Where a leaning ladder touches the wall, each stile ends in a hollow plastic horn. A pad is needed on it that grips painted plaster and brick without marking them.

- Horn: 44 x 25 mm outside and 40 x 21 mm inside at the mouth; the hollow narrows slightly inward and is more than 30 mm deep.
- The horn's underside has an 8 mm hole through its 2 mm wall, 10 mm from the mouth.
- The horn's axis is square to the stile, and the ladder leans 15° from upright.
- Force from the wall: up to 270 N on one pad.
- The pad is pushed in by hand and must not drop out when the ladder is carried or knocked.
- Rain, sun and frost.

100,000 a year, the same for left and right.

EPDM rubber grips and stands up to weather, and compression moulding suits a simple block at this volume. The usual carbon-black filler rubs off on paint, so the rubber must be ordered in a non-marking grade, filled with silica instead. The face is cut at 15°, so it lies flat on the wall when the ladder leans. The pad is 11 mm thick at its middle and covers the horn's end at 47 x 28 mm. Five round ribs run across the face.

A 41 x 22 mm plug, half a millimetre oversize on each side, squeezes 16 mm deep into the horn. Friction alone could work loose, so a 7.8 mm nub on the plug snaps into the hole in the underside; its edge is rounded to help it in.

Two square pockets, 13 mm wide with a 4 mm web between them, are cored from the back through the plug and into the pad. They make the plug easier to squeeze, and save a thick lump that would cure slowly. The part is symmetric from side to side, so it fits both stiles.

CAD program (CadQuery, mm):

```python
"""Bumper. Ribbed pad whose face lies flat on the wall; its plug points to -z, and a nub catches in the horn's underside."""

import cadquery as cq

LEAN = 15
DRAFT = 0.6
FIT = 0.1
RIB_PITCH = 5
EDGE_R = 1
HORN_W = 45
HORN_H = 26
HORN_WALL, HORN_R = 2.5, 2
BUMPER_W, BUMPER_H, BUMPER_T, BUMPER_RIBS, BUMPER_RIB_R = 47, 28, 11, 5, 1.7
BUMPER_PLUG, BUMPER_SQUEEZE, BUMPER_CORE, BUMPER_WEB = 16, 1, 13, 4
NUB_D, NUB_IN = 8, 10


def rounded_rect(width, height, radius):
    return cq.Sketch().rect(width, height).vertices().fillet(radius)


face = cq.Workplane("XY", origin=(0, 0, BUMPER_T)).transformed(rotate=(LEAN, 0, 0))

pad = (
    cq.Workplane("XY")
    .placeSketch(rounded_rect(BUMPER_W, BUMPER_H, HORN_WALL))
    .extrude(2 * BUMPER_T)
    .cut(face.rect(2 * BUMPER_W, 2 * BUMPER_W).extrude(2 * BUMPER_T))
)
ribs = (
    face.transformed(rotate=(0, 90, 0), offset=(-(BUMPER_W - 1) / 2, 0, 0))
    .rarray(1, RIB_PITCH, 1, BUMPER_RIBS)
    .circle(BUMPER_RIB_R)
    .extrude(BUMPER_W - 1)
)
plug = (
    cq.Workplane("XY")
    .workplane(invert=True)
    .placeSketch(
        rounded_rect(
            HORN_W - 2 * HORN_WALL + BUMPER_SQUEEZE,
            HORN_H - 2 * HORN_WALL + BUMPER_SQUEEZE,
            HORN_R,
        )
    )
    .extrude(BUMPER_PLUG, taper=DRAFT)
)
nub = (
    cq.Workplane("XZ", origin=(0, HORN_H / 2, -NUB_IN))
    .circle(NUB_D / 2 - FIT)
    .extrude(HORN_WALL)
    .faces(">Y")
    .edges()
    .fillet(EDGE_R)
)
cores = (
    cq.Workplane("XY", origin=(0, 0, -BUMPER_PLUG))
    .rarray(BUMPER_CORE + BUMPER_WEB, 1, 2, 1)
    .placeSketch(rounded_rect(BUMPER_CORE, BUMPER_CORE, HORN_R))
    .extrude(BUMPER_PLUG + BUMPER_T / 2, taper=DRAFT)
)

result = pad.union(ribs).union(plug).union(nub).cut(cores)
```
